- Hangs a motorised hook lock under the steel deck of a centrifuge; the hook holds the lid's striker.
- Datum: the lock shaft's axis; x across, y up, z toward the machine's front, with the hook's mid-plane at z 0.
- Deck: underside at y 37, front edge at z 40.7, two 5.1 mm pin holes at x ±18, z 28. The bracket is welded to it.
- Lock motor: mounting face at z 16, 10 mm shaft, three M4 threads on a 20 mm radius at 24°, 144° and 264°.
- Lid switch: its back lies at z 12, with M2 screws at (±4.75, 9).
- Striker: 18 mm across, comes down on x 0, z 0 to y 19.
- Hook: 5 mm thick, sweeps a radius of 36 mm.
- Load: a 300 N pull at one end of the shut lid's grip can put 326 N upward on one hook.
- Dry, indoors. 1,200 a year, two per machine.

Motor and switch sit back to back, with their faces at z 16 and z 12, so a single upright of 4 mm plate fits between them. The same sheet bends forward at the top into a 24 mm flange under the deck, and stays 4.7 mm short of the deck's front edge. It is S235, laser-cut, bent once, and welds easily.

The bend is 8 mm in outside radius, so the flange first meets the deck at z 20. The hook pulls 20 mm behind that line, and 326 N makes 6.5 Nm. There the plate is 56 mm wide: 6,500 / (56 × 4² / 6) = 44 MPa. Strength is no issue; the width is there for the motor's screws, whose heads reach 24 mm from the shaft's axis.

The upright runs from y −30 to 37. It has an 11 mm hole for the shaft, three of 4.5 mm for the motor and two tapped M2 for the switch. Two 5.1 mm holes in the flange match holes in the deck: pinned through them, the bracket is in place before it is welded, and the hook meets its striker.

The part in build123d (millimetres):

```python
"""Lock bracket."""

from math import cos, radians, sin
from build123d import *

PANEL = 2
PLATE = 4
BROW_Z = 410
DECK_Z = BROW_Z - PANEL
UNDER_DECK = DECK_Z - PLATE
FLANGE = 24
PILOT = 5.1  # holes that are pinned together for welding
HOOK_Z = 367
LOCK_BOLTS = (24, 144, 264)
LOCK_FACE = 12
LOCK_PILOTS = [(-18, 28), (18, 28)]  # beside the hook and ahead of it
CUT = Mode.SUBTRACT


def polar(radius, angle):
    return radius * cos(radians(angle)), radius * sin(radians(angle))


def rod(d, start, end):
    way = Vector(end) - Vector(start)
    return Solid.make_cylinder(d / 2, way.length, Plane(start, z_dir=way))


def folded(points, t):
    """The section of a bent sheet from its outside corners, anticlockwise; the inside radius is t."""
    with BuildLine() as line:
        FilletPolyline(*points, radius=2 * t)
    return Face(line.wire().offset_2d(t, side=Side.LEFT))


def bores(d, places, z0, z1, plane=Plane.XY):
    return [plane * rod(d, (*p, z0), (*p, z1)) for p in places]


SWITCH_SCREWS = [(-4.75, 9), (4.75, 9)]

top = UNDER_DECK - HOOK_Z
with BuildPart() as part:
    with BuildSketch(Plane.YZ):
        add(folded([(-30, LOCK_FACE), (top, LOCK_FACE), (top, LOCK_FACE + FLANGE)], PLATE))
    extrude(amount=28, both=True)
    for d, places in ((11, [(0, 0)]), (4.5, [polar(20, a) for a in LOCK_BOLTS]), (2, SWITCH_SCREWS)):
        add(bores(d, places, LOCK_FACE, LOCK_FACE + PLATE), mode=CUT)
    add(bores(PILOT, LOCK_PILOTS, -top, PLATE - top, Plane.XZ), mode=CUT)

result = part.part
```
